Right-hand wall of a benchtop darkroom cabinet, 380 mm deep; floor, ceiling and bulkhead are welded inside it. Positions are (distance from the cabinet's rear face; height above the bench), in mm.

- Stands from height 10 to 629, where the roof is welded on.
- The back sheet is spot-welded behind it up to 447.5. Above 466 a socket plate, flush with the rear, comes within 10.5 of the outer face.
- The front panel's M4 studs enter 12 in from the outer face, at heights 100, 250, 400 and 590.
- M4 hinge screws: 371.75 from the rear, at heights 57.5, 82.5, 225.5, 250.5, 393.5 and 418.5. They enter a 404 long bar inside, which spreads the door's 25.5 N m at its stop.
- Pressed-in standoffs, 4.2 holes: lamp bar (90, 190, 290; 340); circuit board (10, 52; 479, 598), (10; 528), (52; 554).
- Earth stud, 4 hole: (335; 390).
- 300 a year.

This wall joins the roof, back, front panel and door, so most of its shape is lips and holes. I laser-cut and fold it from 1.5 mm DC01, then weld and powder-coat it. The earth stud and a 10 mm circle round it on the inner face are masked from the powder, because the 8 mm washer of the door's earth lead must sit on bare metal.

Front and rear edges carry 20 mm lips. The bend uses 3 mm, which leaves 17 mm flat for the back's spot welds. Above 466 mm the rear lip is cut to 10 mm, because at full width it would run 9.5 mm into the socket plate.

The front lip's holes are 6 mm for M4 studs. That gives 1 mm of play each way for errors in bends and welds. The hinge holes are 4.5 mm and end 3 mm short of the bend, so folding distorts them little.

If the wall alone took the door's moment over the bar's length, the stress would be 25,500/(404 x 1.5²/6) = 168 MPa. That is close to yield for soft sheet. The front lip, bolted to the front panel, takes a share; a test must confirm it.

The part in CadQuery (millimetres):

```python
"""Right side, lying on its outer face: the origin is the middle of that face, x runs to the cabinet's front, y down and z inward."""

import cadquery as cq

HEIGHT, FOOT = 635, 10
DEPTH = 380
SHEET, THICK = 1.5, 2  # every bend has an inside radius of one thickness
TOP, MID = FOOT + HEIGHT, DEPTH / 2
ROOF_LIP = 16
LIP = 20
BAY_LIP = 10
CEILING_Z = 466
CLEAR_M4 = 4.5
STUD_HOLE = 6
FACE_Y, DOOR_GAP = DEPTH + THICK, 4.5
HINGE_Z = (70, 238, 406)
HINGE_SCREWS = 25
HINGE_Y = FACE_Y + DOOR_GAP / 2
BOARD_Y = 2
BOARD_Z = 474
BOARD_HOLES = [(8, 5), (50, 5), (8, 54), (8, 124), (50, 124), (50, 80)]
BAR_Z = 340
BAR_HOLES = (-100, 0, 100)
BOTH = (1, -1)


def at(y, z):
    """A place on the flat of the side, from its depth and height in the cabinet."""
    return (y - MID, (FOOT + TOP - ROOF_LIP) / 2 - z)


JAMB_SEATS = [at(HINGE_Y - HINGE_SCREWS / 2, z + s * HINGE_SCREWS / 2) for z in HINGE_Z for s in BOTH]
BOARD_SEATS = [at(BOARD_Y + u, BOARD_Z + v) for u, v in BOARD_HOLES]
BAR_SEATS = [at(MID + y, BAR_Z) for y in BAR_HOLES]
JAMB_STUDS = [(at(FACE_Y, z)[1], 12) for z in (100, 250, 400, 590)]
EARTH_STUD = at(335, 390)
CLINCH_HOLE = {"Earth stud": 4, "Board standoff": 4.2, "Bar standoff": 4.2}

height = HEIGHT - ROOF_LIP

# The sheet with its front and rear lips folded up
inside = (
    cq.Workplane("XY", origin=(0, 0, SHEET))
    .box(DEPTH - 2 * SHEET, height, LIP, centered=(True, True, False))
    .edges("|Y and <Z")
    .fillet(SHEET)
)
side = (
    cq.Workplane("XY")
    .box(DEPTH, height, LIP, centered=(True, True, False))
    .edges("|Y and <Z")
    .fillet(2 * SHEET)
    .cut(inside)
)

# The rear lip takes the back's spot welds, and is cut narrow beside the sockets.
side = side.cut(
    cq.Workplane("XY")
    .box(8, TOP - CEILING_Z, LIP, centered=(True, True, False))
    .translate((-MID, at(0, (CEILING_Z + TOP) / 2)[1], BAY_LIP))
)

# Front panel studs pass through the front lip
side = (
    side.copyWorkplane(cq.Workplane("YZ", origin=(MID, 0, 0)))
    .pushPoints(JAMB_STUDS)
    .circle(STUD_HOLE / 2)
    .cutBlind(-2 * SHEET)
)

# Clinch holes and hinge screws through the flat
for places, d in (
    ([EARTH_STUD], CLINCH_HOLE["Earth stud"]),
    (BAR_SEATS, CLINCH_HOLE["Bar standoff"]),
    (BOARD_SEATS, CLINCH_HOLE["Board standoff"]),
    (JAMB_SEATS, CLEAR_M4),
):
    side = side.copyWorkplane(cq.Workplane("XY")).pushPoints(places).circle(d / 2).cutThruAll()

result = side
```
